- Catches fluorinated fluid and water that leak from the tanks and pipes of a chiller, and leads them to one drain.
- Datum: x forward from the cabinet's middle, y from its centreline, z up from the deck that it lies on.
- Passing through to the deck: M8 bolts at x −430 and 75, y ±140; M6 bolts at x 212, y 70 and 102.
- Drain: 15 bore, at x −500, y −60. The deck is open there, 40 x 30. The drain's pipe leads out at the rear and is kept plugged, so that a leak collects in the pan until it is emptied.
- A leak sensor looks at the floor near x 212, y 38, from 3 above it. It must trip before 2 L has collected.
- Room: rear wall at x −536.9, compressor mounts from x 245, posts from y ±180.3. On the rear wall the keepers of the two water ports, at y 10 and 78, reach in to x −533.85, from 25 above the deck upward.
- The tanks' feet press on it at the M8 bolts, up to 350 N each.
- Always damp; must not rust.
- Yearly need: 400.

Standing water rules out coated steel, whose coating would be cut at every bolt hole. The pan is therefore 304, 1.21 thick. The deck backs it except round the drain, so the sheet only has to hold liquid.

It is laser-cut and folded up on four sides, then welded at the corners and passivated. At 768 x 348 it fills the room between wall, posts and compressor mounts, with 4 to 10 mm to spare. Only the water ports' keepers come closer: they stop 0.85 behind the rear rim, so the pan is pushed forward on its bolts before these are tightened.

At the sensor's 3 mm the pan holds 766 x 346 x 3 = 0.8 L, well under the 2 L allowed. The 28 rim gives about 7 L in all, which leaves time to act on the alarm.

The bolt holes are 9 and 6.6. They pierce the floor, so they have to be bedded in sealant at assembly; that is the weak point of bolting through a pan. The drain hole is 15, the same as the bore below it, so no ledge holds liquid back.

The part in OpenSCAD (millimetres):

```openscad
// Drain pan. Its corners are welded shut; the beads that fill their slits and reliefs are left out

$fn = 96;

SIDES = [-1, 1];  // left (-y) and right (+y)
T_SKIN = 1.21;
CLEAR_6 = 6.6;
CLEAR_8 = 9;
SKID_BOLT_X = [-430, 75];
SKID_BOLT_Y = 140;
PAN_X = [-533, 235];
PAN_Y = 174;
PAN_H = 28;
PAN_DRAIN = [-500, -60];
CONDENSER_BOLTS = [[212, 70], [212, 102]];
SKID_BOLTS = [for (x = SKID_BOLT_X, s = SIDES) [x, s * SKID_BOLT_Y]];

BEND = 2 * T_SKIN;  // outer bend radius
GAP = 0.2;          // slit between neighbouring flanges
eps = 0.01;


// Holes through the web.
module pierce(d, places) {
    for (p = places)
        translate([p[0], p[1], -eps])
            cylinder(d = d, h = T_SKIN + 2 * eps);
}

// Area inside the sheet's outer skin, moved in by inset.
module trough(span, inset, top) {
    hull() {
        for (x = [span[0] + BEND, span[1] - BEND])
            translate([x, BEND])
                circle(r = BEND - inset);
        translate([span[0] + inset, BEND])
            square([span[1] - span[0] - 2 * inset, top - BEND]);
    }
}

// Section through the web and two opposite flanges.
module section(span) {
    difference() {
        trough(span, 0, PAN_H);
        trough(span, T_SKIN, PAN_H + 1);
    }
}

// Sheet with four flanges bent up from the web. Corners close to GAP over a relief.
module folded() {
    length = PAN_X[1] - PAN_X[0];
    reach = T_SKIN + GAP;

    // web and bends
    rotate([90, 0, 0])
        linear_extrude(2 * (PAN_Y - BEND), center = true)
            section(PAN_X);
    translate([PAN_X[0] + BEND, 0, 0])
        rotate([90, 0, 90])
            linear_extrude(length - 2 * BEND)
                section([-PAN_Y, PAN_Y]);

    // flanges, drawn out to the corners above the bends
    for (x = [PAN_X[0], PAN_X[1] - T_SKIN])
        translate([x, -PAN_Y + reach, BEND])
            cube([T_SKIN, 2 * (PAN_Y - reach), PAN_H - BEND]);
    for (y = [-PAN_Y, PAN_Y - T_SKIN])
        translate([PAN_X[0] + reach, y, BEND])
            cube([length - 2 * reach, T_SKIN, PAN_H - BEND]);
}

module pan() {
    difference() {
        folded();
        pierce(CLEAR_8, SKID_BOLTS);
        pierce(CLEAR_6, CONDENSER_BOLTS);
        pierce(15, [PAN_DRAIN]);
    }
}

pan();
```
